- Bracket that fixes the right side of a rack-mounted machine to a 19 inch rack, and bonds its case to the rack electrically.
- Datum: the machine's middle plane (x), the bracket's own front face (y, rearward) and the machine's base (z).
- Rack: M6 screws at x = 232.55, z = 37.7, 171.05 and 304.4. The front may reach x = 241.3, and anything behind the mounting plane must stay inside x = 225.
- Case: a flat steel side at x = 220.5, with M4 threads at y = 28, z = 54, 139, 224 and 309. Screw heads are 2.2 high.
- A lid flange starts at y = 50; the front is 8U high.
- Rails carry the weight. The bracket takes an operator's forward pull of 150 N on a magazine, at worst all on this side.
- Indoor use; it is visible and touched by hand.
- 2,000 a year.

With the weight on rails, this is a light angle bracket. I make it from 1.5 mm steel, laser-cut and bent once. The 150 N pull acts about 10.5 mm outside the leg; over a section 338 mm high that is 150 x 10.5 / (338 x 1.5² / 6) = 12.4 MPa. The thickness also keeps the screw heads inside the rack: 220.5 + 1.5 + 2.2 = 224.2, against 225.

The leg runs back to y = 45 and stops 5 mm short of the lid's flange. Its four holes are 4.5 mm for M4. The rack slots are 10 x 7.2, so an M6 screw has 2 mm of play to each side, and they start 4 mm outside the bend, which keeps them from being pulled out of shape.

Hands touch it, so the free corners are rounded to 1 mm. The laser leaves cut edges that could cut a finger, so along the outline and the slots they are broken by 0.25 mm on both faces before coating. The four round holes stay plain, as the screw heads cover them. It is powder-coated, with the faces against case and rack masked so that bare metal makes the earth bond.

CAD program (OpenSCAD, mm):

```openscad
// Right ear.

$fn = 96;

UNIT = 44.45;
PANEL_W = 482.6;
RACK_HOLES = 465.1;
EAR_T = 1.5;
EAR_Z = [9, 347];
EAR_LEG = 45;
EAR_SLOT = [10, 7.2];
EAR_HOLES = [for (k = [0:2]) 37.7 + 3 * UNIT * k];
SIDE = 220.5;
EDGE_BREAK = 0.25;
TIER = 85;
TIERS = [0:3];
SHELF_Z = 9;
EAR_SCREWS = [for (k = TIERS) [28, SHELF_Z + 45 + TIER * k]];

EAR_H = EAR_Z[1] - EAR_Z[0];
BEND_R = 2 * EAR_T; // outside of the bend
CORNER_R = 1;
eps = 0.01;

// Section across the sheet, at its distance from the bend axis.
module section() {
    hull() {
        translate([BEND_R - EAR_T, EDGE_BREAK])
            square([EAR_T, EAR_H - 2 * EDGE_BREAK]);
        translate([BEND_R - EAR_T + EDGE_BREAK, 0])
            square([EAR_T - 2 * EDGE_BREAK, EAR_H]);
    }
}

// Flat sheet from the bend line towards -y, with rounded free corners.
module flange(length) {
    straight = length - CORNER_R;
    hull() {
        rotate([90, 0, 0])
            linear_extrude(straight)
                section();
        for (z = [CORNER_R, EAR_H - CORNER_R])
            translate([BEND_R - EAR_T, -straight, z])
                rotate([0, 90, 0]) {
                    cylinder(h = EAR_T, r = CORNER_R - EDGE_BREAK);
                    translate([0, 0, EDGE_BREAK])
                        cylinder(h = EAR_T - 2 * EDGE_BREAK, r = CORNER_R);
                }
    }
}

// Break the cut edges on both faces.
// The chamfer follows the tangent outline round the bend and the leg.
module ear() {
    translate([SIDE + BEND_R, BEND_R, EAR_Z[0]]) {
        // front
        mirror([0, 1, 0])
            rotate(90)
                flange(PANEL_W / 2 - SIDE - BEND_R);
        // bend
        rotate(180)
            rotate_extrude(angle = 90)
                section();
        // leg
        rotate(180)
            flange(EAR_LEG - BEND_R);
    }
}

module slot(h, r1, r2) {
    hull()
        for (side = [-1, 1])
            translate([side * (EAR_SLOT[0] - EAR_SLOT[1]) / 2, 0, 0])
                cylinder(h = h, r1 = r1, r2 = r2);
}

module slots() {
    r = EAR_SLOT[1] / 2;
    r_open = r + EDGE_BREAK + eps;
    for (z = EAR_HOLES)
        translate([RACK_HOLES / 2, 0, z])
            rotate([-90, 0, 0]) {
                translate([0, 0, -eps])
                    slot(EAR_T + 2 * eps, r, r);
                translate([0, 0, -eps])
                    slot(EDGE_BREAK + eps, r_open, r);
                translate([0, 0, EAR_T - EDGE_BREAK])
                    slot(EDGE_BREAK + eps, r, r_open);
            }
}

module screws() {
    for (p = EAR_SCREWS)
        translate([SIDE - eps, p[0], p[1]])
            rotate([0, 90, 0])
                cylinder(h = EAR_T + 2 * eps, d = 4.5);
}

difference() {
    ear();
    slots();
    screws();
}
```
